Design the flange of a pneumatic vacuum slit valve. It closes the valve body, passes two gate shafts and caps the air cylinder behind. Datum: vacuum face, midway between the shafts.

- Valve body: face 440 x 60, middle at y -2.5; M8 threads at x ±111 and ±205, y 19.5 and -24.5. The screws must stay with the flange. 6 mm pins at x ±131.5, y 19.5.
- Shafts at x ±66, y 0, with 26 mm bellows moving through. Tube spigots, 31.94 mm and 7 long, enter from behind.
- Actuator: M5 screws at x ±52 and ±80, y ±19.5, reaching in 9 mm.
- Cylinder: 40 mm bore at the datum, 7 bar. The piston stops here with 800 N; its boss is 20 mm wide, 7 high. Air arrives at x -24, y -10, through a 3 mm hole.

1e-9 mbar, 150 °C bake, light enough to lift by hand. 400 a year.

Both faces carry seals and pockets, so I mill it from 6061-T6 plate, 18 mm thick, and leave it bare for vacuum. The piston boss gets a well 28 mm wide and 8 deep, which leaves 10 mm of metal, or 7.25 mm under the front seal groove, and a flat ring as the stop.

The front groove, 2.75 mm deep, squeezes a 3.53 mm cord by 22%. It bulges round the 29 mm shaft openings and stays clear of the screws. A shallow cross groove lets helium reach the seal for testing.

Each M8 hole has 7 mm of thread at the back and a free 10.5 mm bore in front, so a waisted screw stays captive. The tube seats are 32 mm with 30 degree lead-ins for their O-rings.

On the back, an oblong groove encloses both bore and air hole; a slot 3 mm deep leads the air to the well. At 7 bar about 1.5 kN acts inside that ring, or 190 N per M5. Their holes are blind and end 4 mm short of the vacuum face.

The model, in CadQuery:

```python
"""Bonnet."""

import math
import cadquery as cq

SHAFT_X = 66
EDGE, BURR = 0.5, 0.3  # edge breaks, and those of holes
LEAD = 1.5  # length of the 30 degree lead-ins that O-rings pass
LEAD_R = LEAD * math.tan(math.radians(30))
TAPPED = {3: (8, 10), 4: (8, 10.5), 5: (10.5, 13), 8: (14, 16)}  # blind holes: depth of thread, depth drilled
PITCH = {2: 0.4, 3: 0.5, 4: 0.7, 5: 0.8, 8: 1.25, 9.73: 0.907, 10: 1.5, 16: 1.5}
SIDES = (1, -1)
BONNET_L, BONNET_W, BONNET_R = 440, 60, 5
BONNET_T = 18
OFFSET = 2.5  # the gate's plane above the bonnet's middle
ROW, MOUNT_X = 22, (111, 205)
MOUNTS = [(s * x, t * ROW - OFFSET) for x in MOUNT_X for s in SIDES for t in SIDES]
MOUNT_D, MOUNT_BORE, MOUNT_DEPTH = 8, 10.5, 11  # each screw's thread lies free in its bore, and a short thread behind keeps it captive
PIN_D = 6
PIN_DEPTH = 11
PIN_X = 131.5
PIN_GRIP = 0.02  # their holes are reamed this much under
PINS = [(s * PIN_X, ROW - OFFSET) for s in SIDES]
SHAFTS = [(s * SHAFT_X, 0) for s in SIDES]
OPENING = 29
LOOP_L, LOOP_W, LOOP_R, BULGE_R, BLEND_R = 432.5, 17.5, 4.5, 18.3, 10  # middle line of the bonnet seal
LOOP_GROOVE_W = 4.2
LOOP_GROOVE_H = 2.75
SNIFF_W, SNIFF_H = 3, 1.2  # helium test groove
TIE_X = 14
TIE_Z = 19.5
TIES = [(x + s * TIE_X, t * TIE_Z) for x, _ in SHAFTS for s in SIDES for t in SIDES]
CAP_D, CAP_SHIFT = 45, 12  # middle line of the ring on which the bonnet caps the cylinder
GROOVE_W = 2.4
GROOVE_H = 1.35
WELL_D, WELL_H, FEED_W, FEED_H = 28, 8, 4, 3  # room for the piston's boss, and the air's way to it
SEAT_D = 32  # bores in which the tube spigots seal, each with one O-ring
SPIGOT_L = 7
TUBE_Y = BONNET_T - SPIGOT_L
AIR_Z = -10
AIR_X = -24


def turned(points, profile, z=0):
    """A solid of revolution at each point, from a profile of (radius, height) that starts and ends on its axis."""
    tool = cq.Workplane("XZ").polyline(profile).close().revolve(360, (0, 0, 0), (0, 1, 0)).val()
    return (
        cq.Workplane("XY", origin=(0, 0, z))
        .pushPoints(points)
        .eachpoint(lambda loc: tool.moved(loc), True)
    )


def drill_point(d):
    """Height of the drill's point."""
    return d / 2 * math.tan(math.radians(20))


def seal_loop(grow=0):
    bulges = cq.Workplane("XY").pushPoints(SHAFTS).circle(BULGE_R + grow).extrude(-LOOP_GROOVE_H)
    return (
        cq.Workplane("XY")
        .rect(LOOP_L + 2 * grow, LOOP_W + 2 * grow)
        .extrude(-LOOP_GROOVE_H)
        .edges("|Z")
        .fillet(LOOP_R + grow)
        .union(bulges)
        .edges("|Z")
        .filter(lambda e: abs(abs(e.Center().x) - SHAFT_X) < BULGE_R + grow)
        .fillet(BLEND_R - grow)
    )


bonnet = (
    cq.Workplane("XY")
    .center(0, -OFFSET)
    .rect(BONNET_L, BONNET_W)
    .extrude(-BONNET_T)
    .edges("|Z")
    .fillet(BONNET_R)
    .faces("|Z")
    .edges()
    .chamfer(EDGE)
)
bonnet = bonnet.cut(seal_loop(LOOP_GROOVE_W / 2).cut(seal_loop(-LOOP_GROOVE_W / 2)))

sniff = (
    cq.Workplane("XZ")
    .polyline([
        (-SNIFF_W / 2 - 2 * EDGE, EDGE),
        (-SNIFF_W / 2, -EDGE),
        (-SNIFF_W / 2, -SNIFF_H),
        (SNIFF_W / 2, -SNIFF_H),
        (SNIFF_W / 2, -EDGE),
        (SNIFF_W / 2 + 2 * EDGE, EDGE),
    ])
    .close()
    .extrude(BONNET_W, both=True)
)
bonnet = bonnet.cut(sniff)

bonnet = bonnet.cut(turned(MOUNTS, [
    (0, 0),
    (MOUNT_BORE / 2 + BURR, 0),
    (MOUNT_BORE / 2, -BURR),
    (MOUNT_BORE / 2, -MOUNT_DEPTH),
    (MOUNT_D / 2, -MOUNT_DEPTH),
    (MOUNT_D / 2, -BONNET_T),
    (0, -BONNET_T),
]))

pin_drill = PIN_D - 0.2
bonnet = bonnet.cut(turned(PINS, [
    (0, 0),
    ((PIN_D - PIN_GRIP) / 2, 0),
    ((PIN_D - PIN_GRIP) / 2, -PIN_DEPTH),
    (pin_drill / 2, -PIN_DEPTH),
    (pin_drill / 2, -PIN_DEPTH - 2),
    (0, -PIN_DEPTH - 2 - drill_point(pin_drill)),
]))

bonnet = bonnet.cut(turned(SHAFTS, [
    (0, 0),
    (OPENING / 2 + BURR, 0),
    (OPENING / 2, -BURR),
    (OPENING / 2, EDGE - TUBE_Y),
    (SEAT_D / 2, EDGE - TUBE_Y),
    (SEAT_D / 2, LEAD - BONNET_T),
    (SEAT_D / 2 + LEAD_R, -BONNET_T),
    (0, -BONNET_T),
]))

back = cq.Workplane("XY", origin=(0, 0, -BONNET_T))
cap_groove = (
    back.center(-CAP_SHIFT / 2, 0)
    .slot2D(CAP_SHIFT + CAP_D + GROOVE_W, CAP_D + GROOVE_W)
    .slot2D(CAP_SHIFT + CAP_D - GROOVE_W, CAP_D - GROOVE_W)
    .extrude(GROOVE_H)
)
bonnet = bonnet.cut(cap_groove)

well = cq.Workplane("XY", origin=(0, 0, -BONNET_T)).circle(WELL_D / 2).extrude(WELL_H)
feed = (
    cq.Workplane("XY", origin=(AIR_X / 2, AIR_Z / 2, -BONNET_T))
    .slot2D(math.hypot(AIR_X, AIR_Z) + FEED_W, FEED_W, math.degrees(math.atan2(AIR_Z, AIR_X)))
    .extrude(FEED_H)
)
bonnet = bonnet.cut(well).cut(feed)

thread, depth = TAPPED[5]
tie_drill = round(5 - PITCH[5], 1)
bonnet = bonnet.cut(turned(TIES, [
    (0, 0),
    (5 / 2, 0),
    (5 / 2, thread),
    (tie_drill / 2, thread),
    (tie_drill / 2, depth),
    (0, depth + drill_point(tie_drill)),
], -BONNET_T))

result = bonnet
```
